Work on our 667 kN shop press rests on a movable bed made of two parallel beams, one before and one behind the posts. Please design the beam. Positions count from its middle, at the height of the middle pins.

- The beams' inner faces are 209.6 mm apart, so that shafts can hang between them. The posts are 206 mm deep.
- Pins: 25.4 mm, three at each end, 590 mm from the middle, at 0 and 101.6 mm up and down. Each pin passes both beams and has 240 mm between head and clip.
- M20 tie rods: 543.55 mm from the middle, 101.6 mm up and down.
- Ribs and one bridge between the beams are cut to suit.
- Load on each beam: 333 kN over 300 mm near the middle. The nearer end then passes 200 kN to its three pins.
- A hand hoist lifts the empty bed.
- 400 a year, for unheated sheds.

A beam with a flat back towards the posts and a flat top for the work is a channel with its web upright. I saw it from stock 305 x 78 x 14 mm in S355, which costs less than a built-up girder; the nearest stock size must be checked before ordering.

- **Bending:** 333 kN over 300 mm on a 1,180 mm span gives 333 x (0.295 - 0.0375) = 86 kNm. The top flange is trimmed to 62 mm, which leaves about 418,000 mm³ and 205 MPa.
- **Web:** each pin brings 200/3 = 67 kN, or 67,000/(25.4 x 14) = 188 MPa in bearing. Two webs and the gap make 237.6 mm, inside the pins' 240 mm.
- **Length:** 1,256 mm leaves 25 mm of steel beyond the pin holes.
- **Holes:** 26 mm for pins and 21 mm for rods. They are drilled after the bed is welded, so both beams line up and a pin passes straight through.

CAD program (build123d, mm):

```python
"""Bed channel, drawn lying on its back: X runs along it from its middle, Y is up from the middle pins, Z = 0 is the face towards the posts."""

from math import radians, tan
from build123d import *

POINT = 1 / tan(radians(59))  # height of a drill's point for each mm of radius
OPENING = 1118
BEAM_H, BEAM_FLANGE, BEAM_T, BEAM_L = 305, 78, 14, 1256
PIN_X = 590
PIN_PITCH = 101.6
PIN_HOLE = 26
BED_TOP_FLANGE = 62
SPACER_D = 26.9
BED_PLAY = 2
ROD_X = (OPENING - SPACER_D) / 2 - BED_PLAY
Z = Vector(0, 0, 1)
UP = (Align.CENTER, Align.CENTER, Align.MIN)
SIDES = (-1, 1)


def hole(at, along, d, depth, tap=None, tap_depth=None, ream=False):
    return {"at": Vector(at), "along": along, "d": d, "depth": depth, "tap": tap, "tap_depth": tap_depth, "ream": ream}


BED_HOLES = [hole((s * PIN_X, k * PIN_PITCH, BEAM_T), -Z, PIN_HOLE, BEAM_T + 2) for s in SIDES for k in (-1, 0, 1)]
BED_HOLES += [hole((s * ROD_X, k * PIN_PITCH, BEAM_T), -Z, 21, BEAM_T + 2) for s in SIDES for k in SIDES]


def drill(holes):
    for h in holes:
        with Locations(Plane(h["at"], z_dir=h["along"]).location):
            Cylinder(h["d"] / 2, h["depth"], align=UP, mode=Mode.SUBTRACT)
            with Locations((0, 0, h["depth"])):
                Cone(h["d"] / 2, 0, h["d"] / 2 * POINT, align=UP, mode=Mode.SUBTRACT)
            if h["tap"]:
                Cylinder(h["tap"][0] / 2, h["tap_depth"], align=UP, mode=Mode.SUBTRACT)


def channel(width, flange, wall, start, length):
    with BuildPart() as bar:
        with BuildSketch(Plane.YZ.offset(start)):
            Rectangle(width, flange, align=(Align.CENTER, Align.MIN))
            with Locations((0, wall)):
                Rectangle(width - 2 * wall, flange, align=(Align.CENTER, Align.MIN), mode=Mode.SUBTRACT)
        extrude(amount=length)
    return bar.part


with BuildPart() as bed:
    add(channel(BEAM_H, BEAM_FLANGE, BEAM_T, -BEAM_L / 2, BEAM_L))
    with Locations((0, BEAM_H / 2, BED_TOP_FLANGE)):  # the top flange is trimmed
        Box(BEAM_L, 4 * BEAM_T, BEAM_FLANGE, align=UP, mode=Mode.SUBTRACT)
    drill(BED_HOLES)

result = bed.part
```
